A robot's load bay is shut by two turning leaves; this is the left one. Sizes are from its vertical pivot, ahead and outward (left); heights from the floor.

- The robot's centre plane is 45 mm inward. A soft strip bridges the last 12 mm to it.
- Nothing may pass 234 mm ahead, even while turning 62 degrees open.
- A crate's corner stands 155 out, 152 ahead.
- The front post begins 179 out, 154 ahead. A lock bolt reaches in behind the leaf to 173 out.
- Two arms carry it, each with 16 mm flat tabs 224.7 from the pivot, at 4 and 32 degrees outward, with 4.1 mm holes at heights 394.4 and 1563.
- A 20 x 5 mm bar on the outer face stiffens each upright edge, with M4 threads along its middle at 394.4 and from 513 to 1563 by 150. The soft strip, 1.5 mm thick, lies between the leaf and the leading bar.
- Deck at 376, top plate at 1613.
- Nothing outside may be undone. 30 a year.

A leaf curved about its own pivot turns almost within its own thickness, so it needs no room ahead. The outer radius is 226 mm over 47 degrees. Flats of 33 and 20 mm at the edges give the straight bars a seat. The leaf's farthest corner is 228.4 mm from the pivot. The leading bar, on its strip, reaches 232.5 mm ahead and 19 mm inward, so its corner turns at 233.3 mm, only 0.7 mm inside the 234 mm limit. The crate's corner stays clear behind.

The leaf is laser cut from 1.21 mm aluminium 5052, rolled and powder coated. Such a thin sheet relies on its curve and the two bars for stiffness, and stays light to turn. It is 1227 mm high, with about 3 mm free at the deck and 7 mm at the top.

The trailing edge ends 179 mm out, so the bolt overlaps it by 6 mm. Nine 4.5 mm holes along each edge take the bars' screws, which are driven from inside. Four 4.1 mm holes are for blind rivets into the tabs, because a rivet cannot be undone from outside.

The part in CadQuery (millimetres):

```python
"""Left door."""

import math
import cadquery as cq

THIN = 1.21
THICK = 6.35
CLEAR = {3: 3.4, 4: 4.5, 5: 5.5, 6: 6.6, 8: 9, 12: 13}
DECK_Z = 369
DECK_TOP = DECK_Z + THICK
DOOR_R = 226
DOOR_ARC = 47
DOOR_LEAD, DOOR_TAIL, DOOR_BOLT = 33, 20, 9  # flats at its two edges; the screws' place on them
DOOR_Z = (379, 1606)
DOOR_ARM_Z = (DECK_TOP + 3, 1579)
DOOR_TAB = 16
SPOKES = (4, 32)
TAB_Z = (DOOR_ARM_Z[0] + DOOR_TAB, DOOR_ARM_Z[1] - DOOR_TAB)
DOOR_ROW = [TAB_Z[0]] + [513 + 150 * k for k in range(8)]
RIVET_HOLE = 4.1  # the leaves are riveted to their arms: nothing on the outside can be undone


def turned(along, out, angle):
    """A point (along, out) turned clockwise about the door's axis."""
    a = math.radians(angle)
    return (along * math.cos(a) + out * math.sin(a), out * math.cos(a) - along * math.sin(a))


def on_tail(along, out):
    """A point on the flat at a leaf's trailing edge."""
    return turned(along, out, DOOR_ARC)


def holes(angle, along, heights, d):
    """Cutters for a column of holes through the leaf, square to the spoke at this angle."""
    plane = cq.Plane(origin=(0, 0, 0), xDir=(0, 0, 1), normal=(*turned(0, 1, angle), 0))
    return (
        cq.Workplane(plane)
        .workplane(offset=DOOR_R - THIN - 1)
        .pushPoints([(z, along) for z in heights])
        .circle(d / 2)
        .extrude(THIN + 2)
    )


def make_right_door():
    inner = DOOR_R - THIN
    leaf = (
        cq.Workplane("XY", origin=(0, 0, DOOR_Z[0]))
        .moveTo(-DOOR_LEAD, DOOR_R)
        .lineTo(0, DOOR_R)
        .threePointArc(turned(0, DOOR_R, DOOR_ARC / 2), on_tail(0, DOOR_R))
        .lineTo(*on_tail(DOOR_TAIL, DOOR_R))
        .lineTo(*on_tail(DOOR_TAIL, inner))
        .lineTo(*on_tail(0, inner))
        .threePointArc(turned(0, inner, DOOR_ARC / 2), (0, inner))
        .lineTo(-DOOR_LEAD, inner)
        .close()
        .extrude(DOOR_Z[1] - DOOR_Z[0])
    )
    leaf = leaf.cut(holes(0, -DOOR_BOLT, DOOR_ROW, CLEAR[4]))
    leaf = leaf.cut(holes(DOOR_ARC, DOOR_BOLT, DOOR_ROW, CLEAR[4]))
    for angle in SPOKES:
        leaf = leaf.cut(holes(angle, 0, TAB_Z, RIVET_HOLE))
    return leaf


result = make_right_door().mirror("YZ")
```
